Operators open a tall clear guard door many times a shift, some with gloves, some stooping to a case. Design its handle. It goes on the outside of the door frame's free upright, a 304 tube of 27 mm diameter that is straight for 1,180 mm. A magnetic lock near that edge holds with 500 N, and people will pull that hard on a locked door. The hall is wiped and sprayed, so no water traps or crevices. 240 a year.

People of different heights and postures use this door, so I make a long bar rather than a knob: 25 x 2 mm 304 tube with about 430 mm of straight grip. Both ends turn in at 45° and run into the door's upright.

The tube is bent on a mandrel, because the 42 mm centre-line radius is only 1.7 diameters and the thin wall would flatten. The ends are then notched to the 27 mm upright, so they fit closely and can be welded all round, which leaves no crevice and no open tube end.

The bar's axis stands 71 mm off the upright's axis. That leaves 45 mm between the tubes, which is what a gloved hand needs. At 52 mm the straight grip would be about 40 mm longer, but the gap would be only 26 mm: bare fingers just pass, and a glove lacks about 19 mm.

The rear door beside the conveyor swings its bar to within 30 mm of the tunnel over the belt, which could squeeze the hand that opens it. I ask the designer of the door stops to end that door's swing at 173° instead of 180°, which leaves just over 100 mm.

Taken as a simple beam 606 mm long, a 500 N pull in the middle gives 76 Nm and 98 MPa, about half of what 304 bears before it yields.

The part in build123d (millimetres):

```python
"""Door grip."""

import math
from functools import cache
from typing import NamedTuple
from build123d import *

Z = Vector(0, 0, 1)
BOTH = (-1, 1)
ON_BASE = (Align.CENTER, Align.CENTER, Align.MIN)
LEAD = 0.5  # lead-in chamfer
DOOR_D, DOOR_WALL, DOOR_BEND = 27, 2, 42
GRIP_D, GRIP_OUT, GRIP_HALF = 25, 71, 305  # a gloved hand has 45 between bar and upright


class Bore(NamedTuple):
    """A hole from its mouth inward. A blind tapped one runs on at its core size."""

    at: Vector
    along: Vector
    d: float
    depth: float
    kind: str = "drill"
    blind: bool = False
    pitch: float = 0
    sink: float = 0


def pilot(bore):
    """Diameter and full depth of what is drilled before the tap or reamer."""
    if bore.kind == "tap":
        return round(bore.d - bore.pitch + 0.01, 1), bore.depth + 2 * bore.pitch * bore.blind
    if bore.kind == "ream":
        return round(bore.d - 0.2, 1), bore.depth
    return bore.d, bore.depth


def spot(at, out, x=None):
    """The place at a point whose z points out."""
    return Plane(Vector(at), x_dir=x, z_dir=out).location


def cut_bores(bores):
    for bore in bores:
        with Locations(spot(bore.at, bore.along)):
            Cylinder(bore.d / 2, bore.depth, align=ON_BASE, mode=Mode.SUBTRACT)
            if bore.blind and bore.kind == "tap":
                Cylinder(pilot(bore)[0] / 2, pilot(bore)[1], align=ON_BASE, mode=Mode.SUBTRACT)
            if bore.blind and bore.kind == "ream":
                with Locations(Z * bore.depth):
                    Cone(bore.d / 2, 0, 0.3 * pilot(bore)[0], align=ON_BASE, mode=Mode.SUBTRACT)
            if bore.sink:
                over = LEAD * (bore.kind == "nut")
                with Locations(Z * -over):
                    Cone(bore.sink / 2 + over, bore.d / 2, (bore.sink - bore.d) / 2 + over, align=ON_BASE, mode=Mode.SUBTRACT)


def bent_line(corners, radii):
    """A line through corners that are rounded by radii."""
    corners, edges = [Vector(c) for c in corners], []
    last = corners[0]
    for a, b, c, r in zip(corners, corners[1:], corners[2:], radii):
        come, go = (b - a).normalized(), (c - b).normalized()
        back = r * math.tan(math.radians(come.get_angle(go)) / 2)
        edges += [Edge.make_line(last, b - come * back), Edge.make_tangent_arc(b - come * back, come, b + go * back)]
        last = b + go * back
    return Wire([*edges, Edge.make_line(last, corners[-1])])


def bent_tube(corners, radii, d, bore):
    with BuildSketch(Plane(Vector(corners[0]), z_dir=Vector(corners[1]) - Vector(corners[0])), mode=Mode.PRIVATE) as section:
        Circle(d / 2)
        Circle(bore / 2, mode=Mode.SUBTRACT)
    sweep(section.sketch, bent_line(corners, radii))


GRIP_PATH = [(0, -2, GRIP_HALF - 2), (0, -GRIP_OUT, GRIP_HALF - GRIP_OUT), (0, -GRIP_OUT, GRIP_OUT - GRIP_HALF), (0, -2, 2 - GRIP_HALF)]
GRIP_BORES = [Bore(Z * s * (GRIP_HALF + GRIP_D), Z * -s, DOOR_D, 3 * GRIP_D) for s in BOTH]


@cache
def make_door_grip():
    with BuildPart() as part:
        bent_tube(GRIP_PATH, [DOOR_BEND] * 2, GRIP_D, GRIP_D - 2 * DOOR_WALL)
        cut_bores(GRIP_BORES)
    return part.part


result = make_door_grip()
```
